A push rod bends the knee of a leg brace by pulling and pushing on an arm that stands backward from a shank rod. Measured from the axis of the ball joint's M6 screw, the 10 mm stainless shank rod runs 62 mm ahead, square to the arm in side view and toed in 3.5° toward the leg. The ball joint stands on a 14 mm spacer on the arm's outer face, with the ball's centre 7.5 mm off that face. A bracket welded to the same rod begins 36 mm below the screw's level. The push rod brings up to 480 N, almost square to the arm, and the brace should last a million strides. Ten are made a year.

The arm joins a stainless rod for good, so I cut it from 6 mm stainless 304 and weld it on. Six millimetres gives the M6 screw one diameter of tapped thread without a nut on the leg side.

Fatigue at the weld matters more than strength in the arm, so the root flares to 40 mm deep, from 7 mm above the screw's level to 33 mm below, just short of the bracket. There 480 N makes about 17 MPa in bending. The arm's slimmer part, about 18 mm deep, sees about 50 MPa, and a 25 mm radius leads from it into the flare. The ball's centre stands 10.5 mm off the middle of the arm's thickness, so the same force also twists the arm with 5 Nm. That adds about 12 MPa of shear at the root and 29 MPa in the slimmer part. Together they come to at most about 26 MPa and 70 MPa, and the higher is a third of 304's yield strength.

The root reaches 2 mm past the rod's near side and is coped to its round, at the rod's toe-in, so the weld has a close seam to fill. At the other end a 14 mm round ear gives the spacer its full seat, and the arm's body runs below it.

CAD program (CadQuery, mm):

```python
"""Knee lever.

The part's origin is on the screw's axis, at the face toward the leg: x runs to the rod, y down, z outward.
The rod's place is worked out first, from the knee's axis in the middle of the leg: x forward, y outward, z up.
The rod hangs from the neck of an eye, which turns at the knee beside the upright, a bar along the thigh.
"""

import math
import cadquery as cq


def sin(degrees):
    return math.sin(math.radians(degrees))


def cos(degrees):
    return math.cos(math.radians(degrees))


OUTER = 1
THIGH_HALF = 62.5  # half the leg's width at the knee
BAR_T = 5
BAR_Y = THIGH_HALF + 6.5  # the upright's inner face at the knee
BUSH_FLANGE_T = 1
NECK_W = 14
NECK_L = 26
LUG_H = 5.5
ROD_D = 10
ROD_L = 234
ROD_LEAN, ROD_TOE_IN = 4.5, 3.5
BALL_X, BALL_Z = -67, -65
LEVER_T, LEVER_GRIP = 6, 2  # its root is coped, and reaches that far round the rod
LEVER_ROOT, LEVER_END = (-7, 33), [(48, 12, 25), (-8, 22, 3), (-10, 4, 2)]  # along and down from the ball
LEVER_EAR_D = 14  # the ball joint's head stands above the lever, on an ear
END_M = 6
EYE_Y = BAR_Y + BAR_T + BUSH_FLANGE_T  # the eye's face toward the upright


def across(x, y, z, side, x_dir=(1, 0, 0)):
    """A plane whose normal points across the leg, to that side."""
    return cq.Plane(origin=(x, y, z), xDir=x_dir, normal=(0, side, 0))


def eye_plane(side):
    """The eye's face against the upright, its normal toward the leg and x along the neck."""
    return across(0, side * EYE_Y, 0, -side, (-sin(ROD_LEAN), 0, -cos(ROD_LEAN)))


NECK_END = cq.Plane(
    origin=(NECK_L, 0, LUG_H - NECK_W / 2), xDir=(0, 1, 0), normal=(cos(ROD_TOE_IN), 0, sin(ROD_TOE_IN))
)


def rod_plane(side):
    """Where the rod leaves the eye's neck, on the shank; the normal runs down the rod."""
    return cq.Plane(cq.Location(eye_plane(side)) * cq.Location(NECK_END))


def level(line, z):
    """Where a plane's normal passes that height."""
    return line.origin + line.zDir * ((z - line.origin.z) / line.zDir.z)


OUTER_ROD = rod_plane(OUTER)

LEVER_Y = round(level(OUTER_ROD, BALL_Z - LEVER_ROOT[1] / 2).y - LEVER_T / 2, 1)  # its face toward the leg: it stands on the rod's middle
LEVER_SEAT = across(BALL_X, LEVER_Y, BALL_Z, OUTER, (cos(ROD_LEAN), 0, -sin(ROD_LEAN)))
LEVER_COPE = cq.Plane(cq.Location(LEVER_SEAT).inverse * cq.Location(OUTER_ROD))  # the rod, as the lever sees it
LEVER_L = LEVER_COPE.origin.x - ROD_D / 2 + LEVER_GRIP


def upright_edge(x, y):
    """Picks the edge through the lever's thickness nearest to that point."""
    return cq.selectors.NearestToPointSelector((x, y, LEVER_T / 2))


corners = [(x, y) for x, y, _ in LEVER_END] + [(LEVER_L, down) for down in LEVER_ROOT]
lever = cq.Workplane("XY").polyline(corners).close().extrude(LEVER_T)
for x, y, radius in LEVER_END:
    lever = lever.edges(upright_edge(x, y)).fillet(radius)

# the ear's seam is turned into the lever
ear = cq.Workplane("XY").circle(LEVER_EAR_D / 2).extrude(LEVER_T).rotate((0, 0, 0), (0, 0, 1), 90)
lever = lever.union(ear).edges(upright_edge(LEVER_EAR_D / 2, 0)).fillet(LEVER_EAR_D / 2)

lever = lever.faces(">Z").workplane(origin=(0, 0, 0)).hole(END_M)  # tapped M6

rod = cq.Workplane(LEVER_COPE).circle(ROD_D / 2).extrude(ROD_L)
result = lever.cut(rod)
```
